An electric actuator lifts a mower by turning a 25 mm steel tube, and a pair of these pieces passes its pull on. Measured from the tube's axis with the mower down, the actuator's eye lies 55 mm behind and 79 mm below. The eye is 20 mm wide, and one piece stands on each side of it with 0.7 mm to spare. An 8 mm pin with a 30 mm shoulder goes through all three. The pull is 1,500 N, shared by the two and at first square to the line from tube to pin; the tube turns 29 degrees. Ten a year, used outdoors.

Each piece is a lever 96 mm long between centres, with 750 N at its end. Flat 4 mm S235 is enough, laser-cut and welded to the tube.

The lever tapers with the bending moment, from a 19 mm radius round the tube to 10 mm round the pin. At the tube's edge it is about 36 mm deep: 750 N × 83.5 mm gives 73 MPa.

The thickness also suits the pin. Over both plates the fork measures 21.4 + 8 = 29.4 mm, just under the 30 mm shoulder, so the nut tightens against the shoulder and the joint stays free. The pin's hole is 8.4 mm. The large hole is 25.3 mm, which lets the plate slide along the tube to its place before welding.

CAD program (CadQuery, mm):

```python
"""Lift crank."""

import math
import cadquery as cq

WELD_GAP = 0.3
TUBE_D = 25
CRANK_L = 96
CRANK_T = 4
RAM_HOLE = 8.2

length = CRANK_L
radii = (19, 10)
bores = (TUBE_D + WELD_GAP, RAM_HOLE + 0.2)
t = CRANK_T

lean = math.asin((radii[0] - radii[1]) / length)
a, b = [(x + r * math.sin(lean), r * math.cos(lean)) for x, r in zip((0, length), radii)]

result = (
    cq.Workplane("XY")
    .moveTo(*b)
    .lineTo(*a)
    .threePointArc((-radii[0], 0), (a[0], -a[1]))
    .lineTo(b[0], -b[1])
    .threePointArc((length + radii[1], 0), b)
    .close()
    .moveTo(0, 0)
    .circle(bores[0] / 2)
    .moveTo(length, 0)
    .circle(bores[1] / 2)
    .extrude(t / 2, both=True)
)
```
